- Sweeps dust from hard floors and beats rugs, as one of two flexible blades on a floor robot's roller.
- Datum: roller axis and the middle of its length.
- Core: polypropylene, 22 across. A V-shaped groove takes the blade: 2 wide, floor flat and 8.2 from the axis, 139.5 long, its middle 8 behind its ends as the roller turns.
- Floor: 19.2 below the axis. Housing round the roller: R20.6.
- Turns at 1,100 rpm, one way; the roller can rise over obstacles.
- Must not pull out of the groove when hair or a rug fringe catches.
- Grit, hair, some damp.
- 400,000 a year.

A blade that is pushed into a plain groove can be pulled out again by a fringe. This one is moulded straight into the core's groove, in a TPE that fuses with polypropylene, so it needs neither barb nor glue.

The root fills the groove, 2 wide. It is 2.8 deep halfway along each arm of the V, but only 2.05 at the middle and the ends, where the round core curves down toward the groove's flat floor and the root stands 0.75 proud. Above the root the blade steps down to 1.4 and tapers by 1 degree a side to about 1.1 at the tip. It therefore bends more evenly than a parallel blade, and the mould releases it.

The tip is cut to R19.2: it just touches a hard floor and keeps 1.4 from the housing. The free height of 7.8 to 8.2 lets it fold over grit.

Following the V, the blade meets the floor bit by bit instead of slapping down along its whole length, and its leading ends move the dirt toward the middle as it turns.

CAD program (FreeCAD, mm):

```python
"""Roller blade. Moulded into the core's groove; the TPE fuses with the PP."""

import math

import FreeCAD as App
import Part
from FreeCAD import Vector

ROLLER_R = 19.2
ROLLER_X = (-75.5, 72)
CORE_R = 11
CHEVRON = 4

ROLLER_HALF = (ROLLER_X[1] - ROLLER_X[0]) / 2


def chevron(thick, z, inset=0.0, half=ROLLER_HALF - 4):
    """Closed chevron outline at height z, with every side moved inward by inset."""
    slope = 2 * CHEVRON / half
    x_end = half - inset
    y_end = CHEVRON - slope * x_end
    t = thick / 2 - inset * math.hypot(1, slope)
    line = [(-x_end, y_end), (0, CHEVRON), (x_end, y_end)]
    points = [Vector(x, y - t, z) for x, y in line] + [Vector(x, y + t, z) for x, y in line[::-1]]
    return Part.makePolygon(points + points[:1])


GROOVE_FLOOR = 8.2

root = Part.Face(chevron(2, GROOVE_FLOOR)).extrude(Vector(0, 0, CORE_R - GROOVE_FLOOR))

# The lip narrows upward by 1 degree on every side
top = ROLLER_R + 1
inset = (top - CORE_R) * math.tan(math.radians(1))
lip = Part.makeLoft([chevron(1.4, CORE_R), chevron(1.4, top, inset)], True, True)

# The roller's outer cylinder, along x, rounds the top of the lip
envelope = Part.makeCylinder(ROLLER_R, 160, Vector(80, 0, 0), Vector(-1, 0, 0))
blade = root.fuse(lip).removeSplitter().common(envelope).removeSplitter()

result = blade
Part.show(result)
```
